A live-swapped 1,600 W rectifier plugs into this board-mounted socket, which passes 200-240 V mains at up to 9 A, 56 V DC at 29 A and two signals, withstands 80 N of mating force, and must be finger-safe when empty. With y 0 on the bulkhead face that stops the module, z 0 on the board and x 0 midway, it passes a 47 × 11 window centred at z 7.4 into a floating plug with a cavity 45.3 × 9.3, mouth at y 0.5, floor at y 21.5 and a 1.2 lead-in. Home, the blade tips are at y 5 for earth (x −19.7), 7 for line and neutral (−13.35/−7), all 1 × 5; 9 and 10.5 for share and enable (2/4.5), 0.8 square; and 7 for minus and plus (11/18.5), 2 × 5; M3 board screws are at x ±28, y −26, and plated holes through the 1.6 thick board are 1.6 across at y −22/−18.5/−15, in line with each mains blade and 1.7 to each side of minus and plus; each signal has only one, 1 across, in line with its blade at −22.

This is a bought press-fit socket with a PBT-GF30 V0 housing, which insulates and resists flame.

Its 45 × 9 tongue has 0.15 mm of play in the plug and ends at y 20, 1.5 short of the plug's floor, so the bulkhead takes the stop. A 1 mm chamfer and the plug's 1.2 lead-in together catch 2.2 mm of error.

Each slot is 0.6 larger than its blade. The sprung contacts begin 5.2 mm down; the mains slots are 1.6 wide, so no finger reaches them. With contact lines 6 mm from the tip, earth overlaps 9 mm, power 7 and enable 3.5. Enable therefore parts first and earth last.

The contacts of share and enable bear on the top and bottom of their square blades, and 1.7 mm lies between the two pairs. At the blades' sides, where the other contacts bear, the facing contacts of the two signals would overlap by 1.5 mm and short them.

Minus and plus have six pins each, each mains pole three, each signal one. Two ears take the board screws. The 80 N acts 7.4 mm above the board. Tipping about the rear edge, 4 mm from the screws, loads each with 80 × 7.4 / 4 / 2 = 74 N, even without help from the pins.

CAD program (CadQuery, mm):

```python
"""Blind-mate socket. The bulkhead's face, y 0 in the brief, lies on y = 192 here (STOP_Y); x and z are the brief's."""

import cadquery as cq

D = 400
MODULE_D = 208
STOP_Y = D - MODULE_D
PLUG_Z = 15
TONGUE = (45, 9)
TONGUE_OUT = 20
TONGUE_LEAD = 1
CONTACT_DEEP, CONTACT_R = 6, 0.8  # the contacts lie over 5 down slots that no finger enters
MAINS_PITCH, MAINS_X = 6.35, -13.35
BLADES = {"PE": (MAINS_X - MAINS_PITCH, 1, 5, 9), "L": (MAINS_X, 1, 5, 7), "N": (MAINS_X + MAINS_PITCH, 1, 5, 7),
          "SHARE": (2, 0.8, 0.8, 5), "ENABLE": (4.5, 0.8, 0.8, 3.5), "MINUS": (11, 2, 5, 7), "PLUS": (18.5, 2, 5, 7)}
SOCKET_Y, SOCKET_SCREW, SOCKET_EAR = (162, 188), (28, 166), (8, 2)
BOARD_Z = 6
BOARD_T = 1.6
BOARD_TOP = BOARD_Z + BOARD_T
SOCKET_PINS = [(net, x + dx, y, 1 if w < 1 else 1.6) for net, (x, w, _, _) in BLADES.items()
               for dx in ((-1.7, 1.7) if w > 1 else (0,)) for y in ((170,) if w < 1 else (170, 173.5, 177))]
PIN_PRESS, PIN_EYE = 0.09, 2.4  # a press-fit pin's interference, and the length of its eye


def press_pins(points, hole):
    """Compliant pins: the eye springs in as the pin enters its plated hole."""
    eyes = cq.Workplane("XY").pushPoints(points).rect(hole / 3, 2 * hole).extrude(-PIN_EYE)
    return cq.Workplane("XY").pushPoints(points).circle((hole + PIN_PRESS) / 2).extrude(-3).cut(eyes)


# Stands on the backplane with its tongue toward +y; two screws through its ears take the mating force
tip = (0, STOP_Y + TONGUE_OUT, PLUG_Z - BOARD_TOP)
on_board = (True, False, False)
socket = (
    cq.Workplane("XZ", origin=tip)
    .rect(*TONGUE)
    .extrude(STOP_Y + TONGUE_OUT - SOCKET_Y[0])
    .faces(">Y").edges().chamfer(TONGUE_LEAD)
)
base = cq.Workplane("XY", origin=(0, SOCKET_Y[0], 0))
socket = socket.union(base.box(TONGUE[0], SOCKET_Y[1] - SOCKET_Y[0], PLUG_Z - BOARD_TOP, centered=on_board, combine=False))
socket = socket.union(base.box(2 * SOCKET_SCREW[0] + SOCKET_EAR[0], *SOCKET_EAR, centered=on_board, combine=False))
socket = socket.cut(
    cq.Workplane("XY")
    .pushPoints([(s * SOCKET_SCREW[0], SOCKET_SCREW[1]) for s in (-1, 1)])
    .circle(1.7)
    .extrude(SOCKET_EAR[1])
)

for x, width, height, _ in BLADES.values():
    slot = cq.Workplane("XZ", origin=tip).center(x, 0).rect(width + 0.6, height + 0.6).extrude(CONTACT_DEEP + 11)
    contacts = (  # sprung contacts bear on both flats
        cq.Workplane("XY", origin=(0, tip[1] - CONTACT_DEEP, tip[2]))
        .pushPoints([(x + s * (width / 2 + CONTACT_R), 0) for s in (-1, 1)])
        .cylinder(height, CONTACT_R)
    )
    if width == height:  # the signals' contacts bear on top and bottom, clear of each other
        contacts = contacts.rotate((x, 0, tip[2]), (x, 1, tip[2]), 90)
    socket = socket.cut(slot).union(contacts)

for d in sorted({pin[3] for pin in SOCKET_PINS}):
    socket = socket.union(press_pins([(x, y) for _, x, y, hole in SOCKET_PINS if hole == d], d))

result = socket
```
